- Locks a drive tray's lever shut; one finger pushes it 2.5 mm to the right, with under 8 N, to let go.
- Datum: tray's middle (x), front wall's rear face (y), mid-height (z).
- Lever's hook: 4 high, reaches x 18.2, front face y 11.7. Shutting, it arrives from the front and must push the slider aside. The lever's face ends at x 16.1.
- Bezel: front y 12, hollow to z ±5.7, open to the rear as far as x 29.3, with a floor at y 2.4 beyond. Notches in its top and bottom run from x 19.5 to 28, y 0.9 to 4.8. Its right side is at x 37.
- Return spring: 3 across, axis y 4, from x 27 to 35.4 at rest, 0.7 N/mm, 10.8 long free. Nothing else holds it in.
- Cooling air passes here. V-0 preferred.
- 200,000 a year.

Acetal slides well on the bezel and lets the snap legs bend, so I accept that it is not V-0. The slider is injection moulded, with a slide behind each barb.

- Its left edge at x 16.5 laps the hook by 1.7 mm. The 2.5 mm travel frees it with 0.8 to spare, and a bevelled edge lets the hook's ramp push it aside.
- Two legs 6 mm wide snap into the 8.5 mm notches, whose ends stop the travel both ways. The barbs hold the slider in.
- A pusher at x 27 bears on the spring. Compressed 2.4 mm at rest and 4.9 when pushed, it gives 1.7 to 3.4 N.
- A rib over the spring stops it from jumping out.
- A ridge at the right, 2.2 mm proud of the face, gives the finger a hold. Pushed fully, the slider ends at x 36.5, inside the bezel.
- The face has a window for air.

The model, in CadQuery:

```python
"""Slider. Its left edge lies over the lever's hook; a thumb pushes it to the right."""

import cadquery as cq

SHEET = 0.8
FOIL = 0.1
DRAFT, TAPER = 0.6, 0.1  # degrees, and what they take off a face as deep as the bezel
WALL, RIB, PLAY, FILLET = 1.5, 1.2, 0.25, 0.6
BEZEL_BACK = SHEET + FOIL
ROOM_Z = 5.7
FLOOR_Y = BEZEL_BACK + WALL
LEVER_Z = 7.5
BEVEL = 1
LAND = 0.5
SLIDER_X, SLIDER_BACK, SLIDER_FRONT = (16.5, 34), 12.1, 15.8
THUMB_X, THUMB_FRONT = 29.8, 18
LEG_X, LEG_Z, LEG_END, BARB_Y, BARB_H = (19.5, 25.5), ROOM_Z - PLAY, 2, 4.6, 0.8
PUSHER_X, KEEPER_X = 27, 32.5
COIL_D = 3
COIL_Y = FLOOR_Y + COIL_D / 2 + 0.1


def about(middle, size):
    return middle - size / 2, middle + size / 2


def block(xs, ys, zs, draft=0, radius=0):
    """A block that runs from ys[0] to ys[1], and narrows that way by the draft."""
    outline = cq.Sketch().rect(abs(xs[1] - xs[0]), abs(zs[1] - zs[0]))
    if radius:
        outline = outline.vertices().fillet(radius).reset()
    return (
        cq.Workplane("XZ", origin=(sum(xs) / 2, ys[0], sum(zs) / 2))
        .placeSketch(outline)
        .extrude(ys[0] - ys[1], taper=draft)
    )


def slider_hollows():
    """A window through the slider's face, round the pusher's root, and two cores under its ridge."""
    x0, x1, x2 = SLIDER_X[0] + RIB, PUSHER_X - RIB, THUMB_X - LAND
    z1, z2 = COIL_D / 2, LEG_Z - RIB
    window = (
        cq.Sketch()
        .polygon([(x0, -z2), (x2, -z2), (x2, -z1), (x1, -z1),
                  (x1, z1), (x2, z1), (x2, z2), (x0, z2), (x0, -z2)])
        .vertices()
        .fillet(FILLET)
        .reset()
    )
    hollows = (
        cq.Workplane("XZ", origin=(0, SLIDER_BACK, 0))
        .placeSketch(window)
        .extrude(SLIDER_BACK - SLIDER_FRONT, taper=DRAFT)
    )
    for side in (-1, 1):
        hollows = hollows.union(
            block((THUMB_X + RIB, SLIDER_X[1] - RIB), (SLIDER_BACK, THUMB_FRONT - WALL),
                  (side * RIB / 2, side * (LEVER_Z - RIB)), DRAFT, FILLET)
        )
    return hollows


left, right = SLIDER_X

# face, with the thumb's ridge and a lead-in for the hook
face = (
    cq.Workplane("XY")
    .polyline([(left, SLIDER_BACK), (right, SLIDER_BACK), (right, THUMB_FRONT - BEVEL), (right - BEVEL, THUMB_FRONT),
               (THUMB_X + BEVEL, THUMB_FRONT), (THUMB_X, SLIDER_FRONT), (left + LAND, SLIDER_FRONT),
               (left, SLIDER_FRONT - BEVEL)])
    .close()
    .extrude(LEVER_Z, both=True)
)

# legs whose barbs snap into the bezel's notches
legs = (
    cq.Workplane("YZ", origin=(0, 0, LEG_Z))
    .polyline([(SLIDER_BACK, -RIB), (SLIDER_BACK, 0), (BARB_Y, -TAPER), (BARB_Y, BARB_H), (BARB_Y - LAND, BARB_H),
               (LEG_END, -PLAY), (LEG_END, TAPER - RIB)])
    .close()
    .extrude(right)
    .mirror("XY", (0, 0, 0), union=True)
    .intersect(block(LEG_X, (SLIDER_BACK, LEG_END), (-LEVER_Z, LEVER_Z), DRAFT))
)

# The spring's pusher, and the rib that keeps the spring in its trough
pusher = block((PUSHER_X - RIB, PUSHER_X + TAPER), (SLIDER_BACK, FLOOR_Y + PLAY), about(0, COIL_D), DRAFT, FILLET / 2)
keeper = block((PUSHER_X - LAND, KEEPER_X), (SLIDER_BACK, COIL_Y + COIL_D / 2 + PLAY), about(0, RIB), DRAFT)

result = (
    block(SLIDER_X, (SLIDER_BACK, THUMB_FRONT), (-LEVER_Z, LEVER_Z), DRAFT)
    .intersect(face)
    .cut(slider_hollows())
    .union(legs)
    .union(pusher)
    .union(keeper)
)
```
